A wet mesh band turns round at the front of a coolant filter and drips there. The drips must go back into the tank below. Positions are from the front foot of the filter's side plates, on the tank lid's top face.

- The steel side plates stand 614 mm apart inside. From the foot, their lower edge slopes up to a point 72 mm forward and 100 mm high.
- The band's outside turns at radius 47 mm about an axis 18 mm forward and 132 mm high. Used paper drops off its front into a bin and must fall free.
- A cross bar, 8 mm high, lies 40 to 80 mm behind the foot.
- The opening in the 3 mm lid starts 90 mm behind the foot, and 27 mm in from each side plate.
- Only water-based coolant loads the piece.
- Make 40 a year.

The coolant has to cross the bar before it can fall into the tank, so this is a folded chute between the side plates. It is laser-cut from 2 mm S235, welded to both plates and then powder coated, as it is always wet.

The front edge lies 58 mm forward and 84 mm high. That is under the band but behind its foremost point at 65 mm, so the paper drops in front of it. The band clears this edge by about 13 mm. From there the plate falls steeply, at 53°, and stays within the side plates' outline. It then runs back at about 6°, and passes the bar with 5 mm to spare.

At 110 mm behind the foot the sheet turns down through the lid's opening and ends 7 mm below the lid, so coolant cannot creep back along its top. This lip stops 33 mm short of each side plate, because the lid is solid there. If the corners were only cut back, coolant from the outer 27 mm at each side would land on the lid and could seep out under the side plates. So at 100 mm behind the foot each corner has a tab 32 mm wide and 10 mm high, folded up from the sheet beside the lip and welded to the side plate. It reaches 5 mm past the solid lid, so that the coolant turns inward and falls through the opening. A 1 mm slit parts each tab from the lip, as they are folded opposite ways; what runs through it falls into the opening too.

CAD program (build123d, mm):

```python
"""Drip plate. Leads what drips from the front of the band over the cross bar and into the opening in the tank's lid."""

import math
from build123d import *

SHEET, PLATE = 2, 3
FILTER_W = 620
TAB_Z = 22 - 12 * 112 / 122  # the sheet's underside where the tabs are folded up, 100 behind the foot
ADD = Mode.ADD
CUT = Mode.SUBTRACT
HOME = Location()
SECTION = {"X": Plane.YZ, "Y": Plane.XZ, "Z": Plane.XY}
WAY = {"+X": Vector(1, 0, 0), "-X": Vector(-1, 0, 0), "+Y": Vector(0, 1, 0), "-Y": Vector(0, -1, 0), "+Z": Vector(0, 0, 1), "-Z": Vector(0, 0, -1)}


def rect(u0, u1, v0, v1, r=0):
    return [(u0, v0, r), (u1, v0, r), (u1, v1, r), (u0, v1, r)]


def outline(corners):
    """A face through corners (u, v), or (u, v, radius) where they are rounded."""
    points, turns = [Vector(*corner[:2]) for corner in corners], []
    for k, (corner, point) in enumerate(zip(corners, points)):
        radius = corner[2] if len(corner) > 2 else 0
        if radius:
            back, ahead = ((points[(k + step) % len(points)] - point).normalized() for step in (-1, 1))
            half = math.radians(back.get_angle(ahead)) / 2
            leg, rise = radius / math.tan(half), radius / math.sin(half) - radius
            turns.append([point + back * leg, point + (back + ahead).normalized() * rise, point + ahead * leg])
        else:
            turns.append([point])
    return joined_up(turns)


def joined_up(turns):
    """A face whose corners and three-point arcs are joined by straight lines."""
    edges = []
    for turn, following in zip(turns, turns[1:] + turns[:1]):
        if len(turn) == 3:
            edges.append(Edge.make_three_point_arc(*turn))
        if (following[0] - turn[-1]).length > 1e-6:
            edges.append(Edge.make_line(turn[-1], following[0]))
    return Face(Wire(edges))


def sheet_faces(path, t):
    """Both faces of a sheet folded along path, with inside radii of one thickness; t lies to the left, or to the right if negative."""
    ways = [(Vector(*b) - Vector(*a)).normalized() for a, b in zip(path, path[1:])]
    near, far = [], []
    for point, before, after in zip(path, ways[:1] + ways, ways + ways[-1:]):
        mitre = Vector(-before.Y - after.Y, before.X + after.X) * (t / (1 + before.dot(after)))
        turn = before.cross(after).Z * t
        radii = (0, 0) if abs(turn) < 1e-9 else (2, 1) if turn > 0 else (1, 2)
        near.append((*point, radii[0] * abs(t)))
        far.append((point[0] + mitre.X, point[1] + mitre.Y, radii[1] * abs(t)))
    return near, far


def folded(path, t):
    near, far = sheet_faces(path, t)
    return near + far[::-1]


def push(faces, axis, start, end, mode=ADD, at=HOME):
    """Extrudes faces along an axis, from start to end."""
    plane = at * Pos(WAY["+" + axis] * start) * SECTION[axis].location
    way = (at * Pos(WAY["+" + axis])).position - at.position
    extrude([plane * face for face in faces], amount=end - start, dir=way, mode=mode)


def prism(corners, axis, start, end, mode=ADD, at=HOME):
    push([outline(corners)], axis, start, end, mode, at)


with BuildPart() as part:
    prism(folded([(-58, 84), (-12, 22), (110, 10), (110, -10)], SHEET), "X", 36, FILTER_W - 36)
    # At each corner a tab turns the coolant inward, past the solid lid; a slit parts it from the lip.
    for start, end, slit in ((PLATE, 36, 35), (FILTER_W - 36, FILTER_W - PLATE, FILTER_W - 36)):
        prism(folded([(-58, 84), (-12, 22), (100, TAB_Z), (101, TAB_Z + 10)], SHEET), "X", start, end)
        prism(rect(slit, slit + 1, 95, 120), "Z", -10, 25, CUT)

result = part.part
```
